A fan module plugs into the back of a network switch, and this is the face people see and push on. Depths are behind its front plane, the rest from the centre of the face.

- Body behind: a steel sleeve 38.4 mm square outside, its seam at the upper right corner, front edge at 1.5, to be joined for good. Gaskets begin on its outside at 5.5.
- Bay: 20.3 mm to each side, and 40.4 high.
- Two spring handles, 0.5 thick and 14.6 high, pass through at mid-height, outer faces 18.2 off centre. Each must be stopped after moving 2.0 inward. Their latch teeth start at 4.3, 6.4 to 6.9 below centre on the right and above on the left.
- A lamp bezel snaps into a 5.2 mm hole, 14.3 right and 15 down. It grips sheet up to 0.9 thick.
- As much air as possible, yet nothing thicker than 6 mm may enter.
- A thumb pushes with 55 N on the middle.
- 100,000 a year, black face.

Air against strength settles the sheet. A punched web should be as wide as the sheet is thick, so 0.8 mm galvanised steel on a 5 mm hexagon pitch gives holes 4.2 across flats. That is 71% open in the pattern and well under the 6 mm limit. Cells that reach an edge run on through the bend instead of ending in slivers.

Four flanges fold back to 4.3 and lap over the sleeve by 2.8 mm, enough for laser spots and short of the gaskets. Small notches in the side flanges clear the latch teeth.

The handle slots are 15.2 high, 0.3 clear above and below. Their inner edge lies at 15.7: the handle's inner face rests at 17.7, so it stops after 2.0. Cells keep off that edge and off the lamp's hole, so a solid rim takes the load.

A progressive die punches neighbouring cells at different stations. The face is then painted.

The part in CadQuery (millimetres):

```python
"""Grille. y runs backwards along the fan's axis, through the middle of the face; the front plane is at y = -23.5. x points right and z up."""

from math import cos, radians
import cadquery as cq

HALF = 20  # half the width over the sheet metal
T, BEND = 0.8, 0.7  # sheet and inside bend radius
THICK = 1
ZONE = T + BEND
FLAT = HALF - ZONE  # where the bends begin
GRILLE_Y, GRILLE_LAP, CORNER_RELIEF = -23.5, 4.3, 1.4
HEX_PITCH, HEX_DROP = 5, 0.5
HEX_AF = HEX_PITCH - T  # the punches need webs as wide as the sheet is thick
SLOT_X, SLOT_H = 15.7, 15.2  # the slot's inner edge stops the pinch
WINDOW_Y, WINDOW_Z = (-19.8, -13.6), (-8, -4.9)
LAMP_X, LAMP_Z, LAMP_HOLE = 14.3, -15, 5.2


def bent(y, width, radius):
    """Block from y backwards, with its two front edges rounded."""
    block = cq.Workplane("XY", origin=(0, y, 0)).box(width, GRILLE_LAP, 2 * FLAT, centered=(True, False, True))
    return block.edges("|Z and <Y").fillet(radius)


def latch_windows():
    window = (
        cq.Workplane("YZ", origin=(HALF, 0, 0))
        .center(sum(WINDOW_Y) / 2, sum(WINDOW_Z) / 2)
        .rect(WINDOW_Y[1] - WINDOW_Y[0], WINDOW_Z[1] - WINDOW_Z[0])
        .extrude(-T - THICK)
        .edges("|X")
        .fillet(0.6)
    )
    # the left latch is the right one turned over about the fan's axis
    return window.union(window.rotate((0, 0, 0), (0, 1, 0), 180))


def honeycomb():
    """Centre of each cell; the corners stay shut, and so does the room for handles and lamp."""
    for column in range(-4, 5):
        for row in range(-8 + (column + 1) % 2, 9, 2):
            shut = abs(column) == 4 and abs(row) != 5 or column >= 3 and row < -4
            if not shut:
                yield column * HEX_PITCH * cos(radians(30)), row * HEX_PITCH / 2 - HEX_DROP


channel = bent(GRILLE_Y, 2 * HALF, BEND + T).cut(bent(GRILLE_Y + T, 2 * (HALF - T), BEND))

front = cq.Workplane("XZ", origin=(0, GRILLE_Y, 0))
strip_x = SLOT_X - T + HEX_PITCH / 2
strips = front.pushPoints([(-strip_x, 0), (strip_x, 0)]).rect(HEX_PITCH, SLOT_H + 2 * T).extrude(-ZONE)
cells = (
    front.pushPoints(list(honeycomb()))
    .polygon(6, HEX_AF / cos(radians(30)))
    .extrude(-ZONE)
    .intersect(front.rect(2 * FLAT, 2 * FLAT).extrude(-ZONE))
    .cut(strips)
)
for side in (">X", "<X", ">Z", "<Z"):
    for rim in cells.faces(side).vals():  # all cells that reach a bend run on through it
        cells = cells.union(cq.Workplane(obj=cq.Solid.extrudeLinear(rim, rim.normalAt() * (2 * ZONE))))
cells = cells.cut(front.center(LAMP_X, LAMP_Z).circle(LAMP_HOLE / 2 + T).extrude(-ZONE))

slot_x = (SLOT_X + HALF + 1) / 2
slots = (
    front.pushPoints([(-slot_x, 0), (slot_x, 0)])
    .rect(HALF + 1 - SLOT_X, SLOT_H)
    .extrude(-ZONE)
    .edges("|Y")
    .fillet(0.6)
)
lamp = front.center(LAMP_X, LAMP_Z).circle(LAMP_HOLE / 2).extrude(-ZONE)
relief = (  # over the sleeve's seam
    front.center(FLAT - CORNER_RELIEF / 4, FLAT - CORNER_RELIEF / 4).circle(CORNER_RELIEF / 2).extrude(-ZONE)
)

grille = (
    channel.union(channel.rotate((0, 0, 0), (0, 1, 0), 90))
    .cut(cells)
    .cut(slots)
    .cut(lamp)
    .cut(relief)
    .cut(latch_windows())
)

result = grille
```
